A drone's motor can't be screwed straight to its thin plastic mount, so a plate between them must spread the load: 25 N of lift and 0.7 N m of torque. With the rotor's axis as datum and x pointing outboard, the motor has four M3 threads, 5 mm deep, on a 25 mm circle at 45 degrees to x; the mount takes 2.5 mm screws at x = -33.5, y = ±11.5 and at x = 28, y = ±14. The mount's deck has a 10 mm hole on the axis and an 11 x 7 mm slot across x = -29 for three motor leads, and both must stay open. Under each of the motor's threads, a 6.5 mm hole through the deck's 2 mm leaves room for a low screw head. The deck offers room from x = -38.5 to 33, and 22 mm to each side between x = -21 and 1, narrowing to 14.6 mm at the inboard end and 19.5 mm at the outboard end. We need 2,000 a year.

The plate takes the motor's four screws on a small circle and passes their load to four screws near the mount's walls. A flat part with holes suits routing from sheet, and phenolic laminate is stiff, light and insulating next to the motor leads.

It is 2 mm thick. Treated as a beam over the 61.5 mm between screw rows, it sees 25 x 61.5 / 4 = 384 N mm. Across the centre hole 32.8 mm of width remains, which gives 18 MPa. An M3 x 6 screw from below keeps 4 mm of thread in the motor.

The outline follows the deck, from x = -38 to 32.5 and up to 21.4 mm each side, with 2 mm corners. Motor holes are 3.2 mm and mount holes 2.7 mm. The 10 mm hole and the lead slot repeat those of the deck.

CAD program (CadQuery, mm):

```python
"""Motor plate."""

import cadquery as cq

FREE_M25 = 2.7
FREE_M3 = 3.2
PLATE = 2
MOTOR_PLATE_EDGE = [(-38, 13.8), (-33, 15.4), (-21, 21.4), (1, 21.4), (8, 19.4), (32.5, 18.5)]
PLATE_SCREWS = [(x, side * y) for x, y in ((-33.5, 11.5), (28, 14)) for side in (-1, 1)]
LEAD_SLOT_X, LEAD_SLOT = -29, (11, 7)
MOTOR_PCD = 25
BEARING_D = 9


def mirrored(half):
    """An outline from its half at +y."""
    return [*half, *((x, -y) for x, y in reversed(half))]


result = (
    cq.Workplane("XY")
    .polyline(mirrored(MOTOR_PLATE_EDGE))
    .close()
    .extrude(PLATE)
    .edges("|Z")
    .fillet(2)
    .faces(">Z")
    .workplane(origin=(0, 0, 0))
    .pushPoints(PLATE_SCREWS)
    .hole(FREE_M25)
    .polarArray(MOTOR_PCD / 2, 45, 360, 4)
    .hole(FREE_M3)
    .pushPoints([(0, 0)])
    .hole(BEARING_D + 1)
    .pushPoints([(LEAD_SLOT_X, 0)])
    .slot2D(*LEAD_SLOT, angle=90)
    .cutThruAll()
)
```
